- Keeps the enamelled wire of a motor winding off the steel of its slot. There are 24 slots in a motor and 20,000 motors a year: 480,000 pieces.
- Slot, measured from the motor axis: 34.6 to 46.7 mm radius, 60 mm long. It is 4.6 mm wide at the inner end, each side flares 7.5°, and the outer end is round. A 2.2 mm gap opens it to the bore.
- Winding: 166 turns of 0.45 mm wire in each slot, drawn in through that gap. The coil heads begin 2 mm beyond each end of the core.
- A separate wedge, a channel of 0.25 mm sheet, then closes the slot. Its legs reach 3 mm in and must lap the liner on the inside.
- 230 V between wire and earthed core. A thermal trip acts at 150 °C.
- Everything is varnished together afterwards.

The liner must insulate at 150 °C and take little room from the copper. Aramid paper stands that heat and folds without cracking. It is cut flat on a steel-rule die and formed over a mandrel to the outline of the slot.

- **Thickness, 0.25 mm:** the paper fills about 7 mm² of a 68 mm² slot. The 166 wires need 26 mm² of copper, so there is still room to draw them in.
- **Length, 64 mm:** 2 mm stands out at each end of the 60 mm core. Wire turning into the coil head then bends over paper, not over the sharp edge of the steel.
- **Open inner side:** the wires enter here. The legs stop 0.5 mm short of the slot's inner end. The wedge's 3 mm legs then lap the liner by 2.5 mm, so no wire faces bare steel.

The part in OpenSCAD (millimetres):

```openscad
// Slot liner.

$fn = 96;

CORE_L = 60;
SLOTS = 24;
SLOT_R = 34.6;
SLOT_W = 4.6;
SLOT_SIDE = 8.3;
SLOT_FLARE = 180 / SLOTS;
FILM = 0.25;
CUFF = 2;

// A slot between parallel teeth, from radius r outward to a round end.
module pear(r, width, side, flare) {
    end_x = r + side * cos(flare);
    end_y = width / 2 + side * sin(flare);
    end_r = end_y / cos(flare);
    centre_x = end_x + end_r * sin(flare);
    sweep = 90 + flare;  // the round end meets both sides in tangency

    polygon(concat(
        [[r, -width / 2]],
        [for (i = [0 : $fn])
            let (a = -sweep + 2 * sweep * i / $fn)
            [centre_x + end_r * cos(a), end_r * sin(a)]],
        [[r, width / 2]]
    ));
}

module slot_outline(inset = 0) {
    offset(delta = -inset)
        pear(SLOT_R, SLOT_W, SLOT_SIDE, SLOT_FLARE);
}

module liner() {
    linear_extrude(height = CORE_L + 2 * CUFF)
        difference() {
            slot_outline();
            slot_outline(FILM);
            translate([SLOT_R, 0])
                square([4 * FILM, 10], center = true);
        }
}

liner();
```
